A motion platform stands on three welded corner boxes. This part is the sole of one box and ties it to a concrete floor.

Datum: the middle of the box, x along it, y toward the platform's centre.
- The box walls above are 450 mm long in x and 180 deep in y.
- Ribs 10 mm thick stand at x = −170, 0 and 170. They reach 36 mm beyond the outer wall and 54 mm beyond the inner one.
- The floor takes bonded M16 studs, set to suit this part. Their washers are 30 mm across, and a socket must reach the nuts.
- The legs may pull the corner up with 26 kN. The line of that pull meets the floor at up to y = 136.
- Bare hands handle the frame, which is painted.
- 90 a year.

The part has to spread a 26 kN lift over studs that stand outside the box, and be welded to the walls. Weldable S235 plate, laser-cut, does that without tooling.

I use four studs at x = ±110, between the ribs. The outer pair stands 22 mm from the wall, enough for a socket, and the inner pair 32 mm. The pull falls on the inner pair: 26 × (136 + 112) / (122 + 112) / 2 = 13.8 kN a stud. That bends a strip about 94 mm wide: 13,800 × 32 / (94 × 12² / 6) = 196 MPa with 12 mm plate, before the ribs take their share. A 6 mm plate would see four times that and yield.

The plate is 450 × 282 mm. It stands out 42 mm on the outside and 60 on the inside, which leaves 6 mm beyond each rib for the weld around its end. The holes are 17.5 mm. Both faces get a 0.5 mm chamfer, for hands and so that paint holds on the edges.

The part in build123d (millimetres):

```python
"""Foot plate."""

from build123d import *

CLEAR = {4: 4.5, 5: 5.5, 6: 6.6, 8: 9, 10: 11, 16: 17.5}  # ISO 273 medium
EDGE_BREAK = 0.5  # on the edges of plates, pads and housings that a hand meets
CORNER_W = 450
CORNER_D = 180
FOOT_T = 12
FOOT_R = 2
FOOT_OUT, FOOT_IN = 42, 60  # the foot plate stands out by this much
ANCHOR = 16
ANCHOR_X = 110
ANCHOR_OUT = 22
ANCHOR_IN = 32


def face_edges(part, *ends):
    """The edges of a piece's lowest (0) or highest (-1) face."""
    return [edge for end in ends for edge in part.faces().sort_by(Axis.Z)[end].edges()]


ANCHORS = [(x, y) for x in (-ANCHOR_X, ANCHOR_X) for y in (-CORNER_D / 2 - ANCHOR_OUT, CORNER_D / 2 + ANCHOR_IN)]

with BuildPart() as plate:
    with BuildSketch():
        with Locations((0, (FOOT_IN - FOOT_OUT) / 2)):
            RectangleRounded(CORNER_W, CORNER_D + FOOT_IN + FOOT_OUT, FOOT_R)
        with Locations(*ANCHORS):
            Circle(CLEAR[ANCHOR] / 2, mode=Mode.SUBTRACT)
    extrude(amount=FOOT_T)
    chamfer(face_edges(plate, 0, -1), EDGE_BREAK)

result = plate.part
```
